This is the right-hand wall of a countertop warmer for a 15.9 kg bag of oil. Positions are (y, z), back from the cabinet's front and up from the counter.

4 mm rivets join it to the front panel at (13, 32) and (13, 149), the deck at y = 36, 294 and 552 on z = 172, the shelf at (423, 243), the cap at (437, 268) and (593, 268), and the bulkhead at (555, 54) and (555, 128). A bottom plate, top at z = 20.9, and a back panel, inner face at y = 618.8, take M4 screws 12 in from the wall's outer face: at y = 35, 310, 585 and at z = 45, 145, 245.

Inside, the front panel's flange fills the first 22 mm, and the cap's flange hangs to z = 258. A lid ending at y = 409 stands on the wall at z = 184; behind it the wall rises to 280.

Leaning on the tower brings 75 N down and 27 Nm. Wet wiping; 1,500 a year.

Daily wet wiping calls for stainless, so this is 1.21 mm 304, laser cut with all ten rivet holes and then folded twice. If the cap's two rivets, 156 mm apart, took the whole 27 Nm, each would see about 170 N, or 35 MPa of bearing in this sheet.

The outline steps up at y = 410, 1 mm behind the lid. Two 22 mm flanges turn inward, one for the bottom plate and one for the back panel. Each has three 5.4 mm holes for M4 clinch nuts, because the sheet is too thin to tap.

The flanges stop short of the neighbours. The bottom one starts at y = 23, 1 mm behind the front panel's flange. The rear one ends at z = 254, 4 mm below the cap's. Inside bend radii equal the sheet thickness.

The model, in OpenSCAD:

```openscad
// Right side.

$fn = 96;

T = 1.21;
T_STOUT = 1.9;
RIVET_HOLE = 4.1;
CLINCH_4 = [5.4, 7.9, 2]; // shank, body, height
W = 356;
D = 620;
H = 280;
FOOT_H = 19;
BASE = FOOT_H + T_STOUT; // top of the bottom cover
DECK = 184; // top of the low front part
STEP = 410; // where the raised rear begins
LAP = 22; // flanges
BACK = D - T; // inner face of the back panel
FRONT_RIVETS = [for (z = [32, 149]) [13, z]];
DECK_RIVETS = [for (k = [0:2]) [36 + 258 * k, DECK - 12]];
CAP_RIVETS = [for (y = [STEP + 27, D - 27]) [y, H - 12]];
SHELF_RIVET = [423, 243];
BULKHEAD_RIVETS = [for (z = [54, 128]) [555, z]];
SIDE_RIVETS = concat(FRONT_RIVETS, DECK_RIVETS, CAP_RIVETS, BULKHEAD_RIVETS);
FLANGE_X = W / 2 - 12; // middle of the sides' flanges
BACK_SCREWS = [for (z = [45, 145, 245]) [FLANGE_X, z]];
BOTTOM_SCREWS = [for (y = [35, D / 2, D - 35]) [FLANGE_X, y]];
eps = 0.01;

// A square bend of inside radius t with its leg. From the middle of the
// outside corner, the sheet runs along +y and the leg along -x.
module flange(width, reach, t = T) {
    step = 360 / $fn;
    linear_extrude(width, center = true)
        polygon(concat(
            [for (a = [0:step:90]) 2 * t * [cos(a) - 1, 1 - sin(a)]],
            [[-reach, 0], [-reach, t]],
            [for (a = [90:-step:0]) [t * cos(a) - 2 * t, 2 * t - t * sin(a)]],
            [[-t, 2 * t + eps], [0, 2 * t + eps]] // runs into the sheet
        ));
}

// Cutters for round holes, about the XY plane.
module pins(d, points, depth = 10) {
    for (p = points)
        translate(p)
            cylinder(d = d, h = depth, center = true);
}

module right_side() {
    rear = BACK - 2 * T;
    difference() {
        union() {
            translate([-T, 0, 0])
                rotate([90, 0, 90])
                    linear_extrude(T)
                        polygon([
                            [0, BASE + 2 * T],
                            [rear, BASE + 2 * T],
                            [rear, H],
                            [STEP, H],
                            [STEP, DECK],
                            [0, DECK],
                        ]);
            // takes the bottom cover
            translate([0, D / 2, BASE])
                rotate([90, 0, 0])
                    flange(D - 2 * LAP - 2, LAP);
            // takes the back panel
            translate([0, BACK, (BASE + H - LAP) / 2])
                mirror([0, 1, 0])
                    flange(H - LAP - BASE - 8, LAP);
        }
        rotate([90, 0, 90])
            pins(RIVET_HOLE, concat(SIDE_RIVETS, [SHELF_RIVET]));
        translate([-W / 2, BACK, 0])
            rotate([90, 0, 0])
                pins(CLINCH_4[0], BACK_SCREWS);
        translate([-W / 2, 0, BASE])
            pins(CLINCH_4[0], BOTTOM_SCREWS);
    }
}

right_side();
```
